The fixed base of a welding robot carries the turning arm and houses its sockets, among spatter and dust; 400 are made a year. Measure from the vertical axis and the mounting face, with +y to the rear. M16 screws hold it at (0, -245) and (±175, 215) mm; 24 mm sleeves stand 14 mm up into the rear two places. The arm's pillar seats at z = 120 in a 90 mm pilot, with twelve M8 screws from below on a 112 mm circle, and cables pass through it. A tray 186 mm wide and 272 mm long slides in from behind, with fittings up to z = 82 and panel screws M5 at x = ±107, z = 32 and 84, on y = 345. A 1 mm plate closes the bottom with six M5 screws on z = 8, and an earth wire's M5 screw goes up into the underside of the pillar's seat. Plugs close a 22 mm access hole in the deck and the eight 6.6 mm holes that hold the casting on the mill. The arm's 40 mm stop buffer, at the rear when the arm points forward, sweeps at radius 180 from z = 108 to 136. It must be caught just past 170° and can push with 15 kN. The turning gear case passes above z = 150, but within 140 mm of the axis its collar comes down to z = 124. Tipping reaches 1.1 kN m.

Sand-cast iron gives the hollow skirt, connector box and stop lug in one piece over one core. Walls are 9 mm, the deck is 13 mm, and a 9 mm rib runs toward each mounting screw. The skirt hangs 8 mm clear, so only the three machined pads touch. Those pads are cut first, and the pillar's seat is then cut from them.

The lug stands at the front, 20 mm thick and 70 mm long, and rises to z = 132. With the 20 mm buffer radius it catches the arm at about 170.5°. At 15 kN, with the deck some 20 mm below the push, it bends at about 15,000 × 20 / (70 × 20² / 6) = 64 MPa.

The box roof stays at z = 102 under the buffer's sweep, then rises behind y = 255 to 145, below the gear case. Its rear opening is 190 mm wide and reaches z = 86, which passes tray and fittings. Outer faces have 1.5° draft, except the rear one, which is drawn upright at y = 345. It must be cast with draft too, with 3 mm of stock at the top and 137 × tan 1.5° = 3.6 mm more at the bottom, and then milled flat for the tray's panel.

The part in CadQuery (millimetres):

```python
"""Foot."""

import math
import cadquery as cq

DRAFT = 1.5
LEAN = math.tan(math.radians(DRAFT))
PITCH = {3: 0.5, 4: 0.7, 5: 0.8, 6: 1, 8: 1.25, 10: 1.5, 12: 1.75, 16: 2, 20: 2.5}
CLEAR = {3: 3.4, 4: 4.5, 5: 5.5, 6: 6.6, 8: 9, 10: 11, 16: 18, 20: 22}
FOOT_CLAMPS = (216, 8, 22.5)
FOOT_R, FOOT_LIFT, SKIRT_H, DECK_Z, FOOT_WALL, DECK_T = 225, 8, 88, 114, 9, 13
FOOT_BOLTS, LUG_R, LUG_H = [(0, -245), (-175, 215), (175, 215)], 30, 36
SLEEVE_D, SLEEVE_H, SLEEVE_SUNK = 24, 20, 6
BOSS_R, BOSS_Z = 78, (96, 120)
BOX_W, BOX_Y, BOX_H, HUMP_Y, HUMP_H = 290, 345, 102, 255, 145  # connector box; it rises behind the waist's stop
HATCH_W, HATCH_H = 190, 86
TRAY_SCREWS = [(x, z) for x in (-107, 107) for z in (32, 84)]
ACCESS_AT, ACCESS_D = (183, 25), 22  # capped hole in the deck
GEAR_PCD = 112
STOP_Y = 190
STOP_LUG_HALF, STOP_LUG_TOP = 10, 132


def polar(radius, degrees, about=(0, 0)):
    return about[0] + radius * math.cos(math.radians(degrees)), about[1] + radius * math.sin(math.radians(degrees))


def circle_of(diameter, count, first=0, about=(0, 0)):
    return [polar(diameter / 2, first + 360 * k / count, about) for k in range(count)]


def seat(points, z, d, height):
    """Cylinders for holes, counterbores and spot faces, up from z."""
    return cq.Workplane("XY", origin=(0, 0, z)).pushPoints(points).circle(d / 2).extrude(height)


def blind(places, d, depth, pilot, beyond):
    """Holes of full size to depth, up from each place; the pilot drill goes on and ends in its point."""
    end = depth + beyond
    points = [(0, 0), (d / 2, 0), (d / 2, depth), (pilot / 2, depth), (pilot / 2, end), (0, end + pilot / 2 * math.tan(math.radians(20)))]
    hole = cq.Workplane("XZ").polyline(points).close().revolve(360, (0, 0, 0), (0, 1, 0)).val()
    return cq.Workplane("XY").pushPoints(places).eachpoint(lambda place: hole.moved(place), True)


def tapped(places, d, depth):
    return blind(places, d, depth, d - PITCH[d], 2 * PITCH[d])


def rounded(points, radius):
    """A polygon with round corners; radius may be a list, one for each corner."""
    radii = radius if isinstance(radius, list) else [radius] * len(points)
    outline = cq.Sketch().polygon([*points, points[0]])
    for point, r in zip(points, radii):
        if r:
            outline = outline.vertices(cq.selectors.NearestToPointSelector((*point, 0))).fillet(r).reset()
    return outline


def slab(x0, x1, y0, y1, radius):
    return rounded([(x0, y0), (x1, y0), (x1, y1), (x0, y1)], radius)


def drafted(outline, z0, z1):
    return cq.Workplane("XY", origin=(0, 0, z0)).placeSketch(outline).extrude(z1 - z0, taper=DRAFT)


def turned(outline):
    return cq.Workplane("YZ").placeSketch(outline).revolve(360, (0, 0, 0), (0, 1, 0))


def within(p0, p1):
    """Selects the edges that lie wholly in a box."""
    return cq.selectors.BoxSelector(p0, p1, boundingbox=True)


def box_roof(inset=0):
    """Cuts the connector box down, ahead of its hump."""
    side = [(0, BOX_H - inset), (HUMP_Y + inset / 2, BOX_H - inset), (HUMP_Y + inset + 30, HUMP_H + 5), (0, HUMP_H + 5)]
    return cq.Workplane("YZ").placeSketch(rounded(side, [0, 12 + inset, 0, 0])).extrude(BOX_W, both=True)


BOTTOM_SCREWS = [*(polar(FOOT_R - 16, a) for a in (20, 160, 235, 305)), *((side * (BOX_W / 2 - 15), BOX_Y - 20) for side in (1, -1))]
FOOT_EARTH = (*polar(BOSS_R - 7, 45), BOSS_Z[0])


def box_corner(edge):
    """Inside corners of the connector box's sides, and of the ledges' tops with the skirt."""
    c = edge.Center()
    on_box = BOX_W / 2 - 3 < abs(c.x) < BOX_W / 2 + 1 and c.y < 280 and FOOT_LIFT + 1 < c.z < BOX_H - 2
    on_ledge = 175 < abs(c.x) < 190 and c.y > 0 and abs(c.z - LUG_H - 2) < 0.1
    return on_box or on_ledge


def foot_skin():
    shoulder = (FOOT_R - (SKIRT_H - FOOT_LIFT) * LEAN, SKIRT_H)
    ledges = [(213, 40), (207, 240), (110, 290), (-110, 290), (-207, 240), (-213, 40)]
    lug_foot = cq.Solid.makeCone(LUG_R - 4, LUG_R - 2, FOOT_LIFT)
    skin = (
        drafted(slab(-BOX_W / 2, BOX_W / 2, 60, BOX_Y + 20, 6), FOOT_LIFT, HUMP_H)
        .cut(box_roof())
        .faces(">Z")
        .edges("<Y")
        .fillet(16)
    )
    skin = (
        skin.union(turned(rounded([(0, FOOT_LIFT), (FOOT_R, FOOT_LIFT), shoulder, (128, DECK_Z), (0, DECK_Z)], [0, 0, 8, 40, 0])))
        .cut(cq.Workplane("XY").box(2 * BOX_W, 50, 3 * HUMP_H, centered=(True, False, True)).translate((0, BOX_Y, 0)))
        .union(drafted(rounded(ledges, 25), FOOT_LIFT, LUG_H + 2))
        .union(drafted(slab(-LUG_R, LUG_R, FOOT_BOLTS[0][1] - LUG_R, -180, LUG_R - 1), FOOT_LIFT, LUG_H + 2))
        .union(cq.Workplane("XY").pushPoints(FOOT_BOLTS).eachpoint(lambda place: lug_foot.moved(place), True))
        .union(cq.Workplane(obj=cq.Solid.makeCone(BOSS_R - 8, BOSS_R - 10, BOSS_Z[1] - DECK_Z, cq.Vector(0, 0, DECK_Z))))
        .union(drafted(slab(-STOP_LUG_HALF, STOP_LUG_HALF, -STOP_Y - 20, -STOP_Y + 50, 5), SKIRT_H, STOP_LUG_TOP))  # stop lug of axis 1
    )
    skin = skin.edges().filter(box_corner).fillet(10)
    skin = skin.edges(within((-STOP_LUG_HALF - 2, -STOP_Y - 25, 85), (STOP_LUG_HALF + 2, -STOP_Y + 55, 120))).fillet(6)
    boss_base = within((-BOSS_R + 7, -BOSS_R + 7, DECK_Z - 1), (BOSS_R - 7, BOSS_R - 7, DECK_Z + 1))
    lug_root = within((-LUG_R - 1, -FOOT_R - 5, FOOT_LIFT - 1), (LUG_R + 1, -FOOT_R + 10, LUG_H + 3))
    return skin.edges(boss_base + lug_root).fillet(3)


def foot_room():
    box = drafted(slab(FOOT_WALL - BOX_W / 2, BOX_W / 2 - FOOT_WALL, 150, BOX_Y - 12, 8), FOOT_LIFT, HUMP_H - FOOT_WALL).cut(box_roof(FOOT_WALL))
    wall = FOOT_R - FOOT_WALL
    profile = [(0, FOOT_LIFT), (wall, FOOT_LIFT), (wall - 2, SKIRT_H - 7), (127, DECK_Z - DECK_T), (BOSS_R + 2, DECK_Z - DECK_T), (BOSS_R, BOSS_Z[0]), (0, BOSS_Z[0])]
    room = turned(rounded(profile, [0, 0, 6, 30, 4, 0, 0])).union(box)
    for x, y in FOOT_BOLTS:  # a rib toward each bolt
        rib = cq.Workplane("XY").box(150, FOOT_WALL, 60, centered=(True, True, False)).translate((BOSS_R + 84, 0, 55))
        room = room.cut(rib.rotate((0, 0, 0), (0, 0, 1), math.degrees(math.atan2(y, x))))
    hatch = rounded([(-HATCH_W / 2, FOOT_LIFT), (HATCH_W / 2, FOOT_LIFT), (HATCH_W / 2, HATCH_H), (-HATCH_W / 2, HATCH_H)], [0, 0, 6, 6])
    return (
        room.cut(seat(BOTTOM_SCREWS, FOOT_LIFT, 20, 18))
        .union(cq.Workplane("XZ", origin=(0, BOX_Y - 20, 0)).placeSketch(hatch).extrude(-20))
        .union(seat([(0, 0)], 80, 90, BOSS_Z[1] - 80))
    )


foot = (
    foot_skin()
    .cut(foot_room())
    .cut(seat(FOOT_BOLTS, 0, CLEAR[16], LUG_H))
    .cut(seat(FOOT_BOLTS[1:], 0, SLEEVE_D, SLEEVE_H - SLEEVE_SUNK + 1))
    .cut(seat(FOOT_BOLTS, LUG_H, 34, 2))
    .cut(seat(circle_of(GEAR_PCD, 12), BOSS_Z[0], CLEAR[8], 30))
    .cut(cq.Workplane(obj=cq.Solid.makeCone(45, 45.6, 0.6, cq.Vector(0, 0, BOSS_Z[1] - 0.6))))
    .cut(seat(circle_of(*FOOT_CLAMPS), DECK_Z - DECK_T, CLEAR[6], DECK_T))
    .cut(seat([ACCESS_AT], 70, ACCESS_D, 40))
    .cut(seat([ACCESS_AT], 94, 30, 20))
    .cut(cq.Workplane("XZ", origin=(0, BOX_Y, 0)).pushPoints(TRAY_SCREWS).circle(2.5).extrude(16))
    .cut(tapped([*((x, y, FOOT_LIFT) for x, y in BOTTOM_SCREWS), FOOT_EARTH], 5, 11))
)

result = foot
```
